- Covers a front corner of a gripper's body and hides a screw that holds the body's shells together. Service staff must be able to take it off and refit it.
- Datum: body axis x = y = 0, fingertips z = 0. The corner lies at -x, -y, and the part goes on along y.
- Shell underneath: its bed lies 1.6 mm below the body's outer surface. The screw's well is at x = -28.6, z = 84.
- Openings in the shell, 3.6 mm wide and 2 mm high at their inner ends: at x = -25, z = 62 and x = -29.2, z = 102. Each has an inner edge at y = -14, on its lower side in the first and its upper side in the second.
- Neighbours' edges: a rim below, on a mitre from x = -18.2, z = 56.8 to x = -24, z = 52.4; a flap round the corner; an upper cover from z = 112.
- Load: knocks and hands. Two per gripper, so 3,000 a year; the second sits half a turn round the body axis, at the back corner, over a well without a screw.

The panel must continue the body's curved surface, so its outside is that surface and its wall is 1.5 mm, 0.1 mm less than the bed's depth. Its edges stand 0.1 mm back from the dividing lines, half of a 0.2 mm seam.

Screws would show, so it snaps in. Two tongues 1.1 mm thick and 3.4 mm wide enter the shell's openings and catch on the edges at y = -14. One barb points down and the other up, so the panel cannot shift off both at once. The barb's crest lies 5.15 mm from the tongue's root and must give way by about 0.55 mm. The strain is 1.5 × 1.1 × 0.55 / 5.15² = 3.4 %. Unfilled PA6 bears that in its normal moist state; a glass-filled grade could crack.

The catching faces slope at 45°, to pull the panel against its bed and to let go when a blade lifts the edge. At 67° to the pull they would lock once friction reached 0.25 / 0.6 = 0.42, which dry nylon on nylon can exceed; at 45° they lock only at 1. Each face starts at y = -14.25 and rises to the barb's full 0.6 mm at y = -13.65. If it started level with the shell's edge, at y = -14, the panel would have about 0.15 mm of play over the bed. As it is, the tongues stay bent by 0.1 mm and hold the panel down, with its outside 0.1 mm under the body's surface.

No blade gets under a plain edge through a 0.2 mm seam and a 0.1 mm gap. So the lower edge has a notch 4 mm wide and 1.5 mm high, midway along the 7 mm mitre, and the inner side of the wall is hollowed 0.7 mm deep for 2 mm above it. There the panel takes the tip of a 0.4 × 2.5 mm screwdriver, which leans on the rim and lifts. It is injection moulded.

CAD program (CadQuery, mm):

```python
"""Left panel."""

import math
import cadquery as cq

SEAM = 0.2  # between neighbouring covers
THIN_WALL = 1.5  # corner panels, rim and flaps
BODY_ROWS = [(42, 32.6, 23.2), (85, 36.2, 25.4), (128, 37.5, 26.5)]  # height, half length, half width
FACE_R, END_R, CORNER_R = 120, 46, 6
RIM_EDGE = [(18.2, 56.8), (24, 52.4)]  # x, z: the mitre between rim and panel
PANEL_FACE_TOP, PANEL_PEAK_Z = (28, 108.4), 109.8  # x, z
PANEL_END_EDGE = [(19.3, PANEL_PEAK_Z), (13.9, 107.7), (8, 68.5)]  # y, z
PANEL_CLIPS = [(25, 62, -1), (29.2, 102, 1)]
PANEL_CLIP_W = 3.4
PANEL_CLIP_Y = (18.8, 14)
DOOR_EDGE = [(9.6, 68.5), (17.1, 52.4)]  # y, z
CLIP_T = 1.1
CLIP_BARB = 0.6
CLIP_ROOM = 0.85
PANEL_PRY, PANEL_PRY_HOLLOW = (4, 1.5), (2, 0.7)  # width and height of the notch; height and depth of the hollow above it
FAR = 70  # beyond every piece


def prism(plane, points, depth):
    """An outline through points (u, v) or (u, v, corner radius), drawn on a plane and extruded."""
    body = cq.Workplane(plane).polyline([p[:2] for p in points]).close().extrude(depth)
    for p in points:
        if len(p) == 3:
            middle = plane.toWorldCoords((p[0], p[1], depth / 2)).toTuple()
            body = body.edges(cq.selectors.NearestToPointSelector(middle)).fillet(p[2])
    return body


def body_section(z, a, b, inset):
    """The body's outline at height z, half length a and half width b, moved in by inset."""
    face_centre, end_centre = cq.Vector(0, b - FACE_R, z), cq.Vector(a - END_R, 0, z)
    span, near, far = end_centre - face_centre, FACE_R - CORNER_R, END_R - CORNER_R
    along = (near**2 - far**2 + span.Length**2) / (2 * span.Length)
    corner = face_centre + span.normalized() * along + cq.Vector(span.y, -span.x, 0).normalized() * math.sqrt(near**2 - along**2)
    to_face, to_end, r = (corner - face_centre).normalized(), (corner - end_centre).normalized(), CORNER_R - inset
    quarter = [corner + to_end * r, corner + (to_face + to_end).normalized() * r, corner + to_face * r]
    half = [*quarter, cq.Vector(0, b - inset, z), *(cq.Vector(-p.x, p.y, z) for p in reversed(quarter)), cq.Vector(inset - a, 0, z)]
    ring = [*half, *(cq.Vector(-p.x, -p.y, z) for p in half), half[0]]
    return cq.Wire.assembleEdges([cq.Edge.makeThreePointArc(*ring[k:k + 3]) for k in range(0, 16, 2)])


def skin(inset=0):
    """The body's outer form, or one that lies inset under it."""
    return cq.Workplane(obj=cq.Solid.makeLoft([body_section(*row, inset) for row in BODY_ROWS]))


def grown(points, by):
    """The corners of an outline whose sides are moved out by so much; corner radii stay."""
    ring = [cq.Vector(p[0], p[1], 0) for p in points]
    side = math.copysign(1, sum(a.cross(b).z for a, b in zip(ring, ring[1:] + ring[:1])))
    moved = []
    for k, p in enumerate(ring):
        n, m = (cq.Vector(d.y, -d.x, 0).normalized() * side for d in (p - ring[k - 1], ring[(k + 1) % len(ring)] - p))
        q = p + (n + m) * (by / (1 + n.dot(m)))
        moved.append((q.x, q.y, *points[k][2:]))
    return moved


def panel_end_zone(grow=0):
    """A front corner panel, as seen along x."""
    (peak_y, peak_z), (top_y, top_z), (low_y, low_z) = PANEL_END_EDGE
    (door_top_y, door_top_z), (door_low_y, door_low_z) = DOOR_EDGE
    edge = [(-40, peak_z + 8), (-peak_y, peak_z), (-top_y, top_z, 2), (-low_y, low_z), (0.4 - door_top_y, door_top_z), (-door_low_y, door_low_z), (-40, door_low_z)]
    return prism(cq.Plane.named("YZ"), grown(edge, grow), FAR)


def panel_zone(grow=0):
    """The front corner of the body that a panel takes up."""
    edge = [RIM_EDGE[0], (*PANEL_FACE_TOP, 2), (33.3, PANEL_PEAK_Z), (40, PANEL_PEAK_Z + 1), (40, RIM_EDGE[1][1]), RIM_EDGE[1]]
    return prism(cq.Plane.named("XZ"), grown(edge, grow), FAR).intersect(panel_end_zone(grow))


def clip_plane(x, z, side):
    """Along the flank of a panel's clip, facing its middle, with x along it and the barb's side up; the origin lies on that side of the tongue."""
    origin = (x - side * PANEL_CLIP_W / 2, 0, z + side * (CLIP_T + CLIP_ROOM) / 2)
    return cq.Plane(origin=origin, xDir=(0, 1, 0), normal=(side, 0, 0))


def pry_zone(height):
    """Midway along the mitre, all that lies up to this height above the panel's edge."""
    (x, z), (end_x, end_z) = RIM_EDGE
    plane = cq.Plane(origin=((x + end_x) / 2, 0, (z + end_z) / 2), xDir=(end_x - x, 0, end_z - z), normal=(0, -1, 0))
    half, top = PANEL_PRY[0] / 2, SEAM / 2 + height
    return prism(plane, [(-half, -1), (half, -1), (half, top), (-half, top)], FAR)


def make_right_panel():
    panel = skin().intersect(panel_zone(-SEAM / 2)).cut(skin(THIN_WALL))

    # The pry notch, and the hollow behind the wall above it for the blade's tip
    height, (run, depth) = PANEL_PRY[1], PANEL_PRY_HOLLOW
    panel = panel.cut(pry_zone(height)).cut(pry_zone(height + run).intersect(skin(THIN_WALL - depth)))

    # Two clips, whose barbs catch on the shell at 45 degrees; they are drawn unbent, and so reach into its edges
    rib, catch = PANEL_CLIP_Y
    tongue = [(-30, -CLIP_T), (1.8 - catch, -CLIP_T), (1.8 - catch, -0.3), (0.55 - catch, CLIP_BARB), (CLIP_BARB - 0.25 - catch, CLIP_BARB), (-0.25 - catch, 0), (-rib, 0), (-rib, CLIP_BARB), (-30, CLIP_BARB)]
    for clip in PANEL_CLIPS:
        panel = panel.union(prism(clip_plane(*clip), tongue, PANEL_CLIP_W).intersect(skin(THIN_WALL / 2)))
    return panel


result = make_right_panel().mirror("YZ")
```
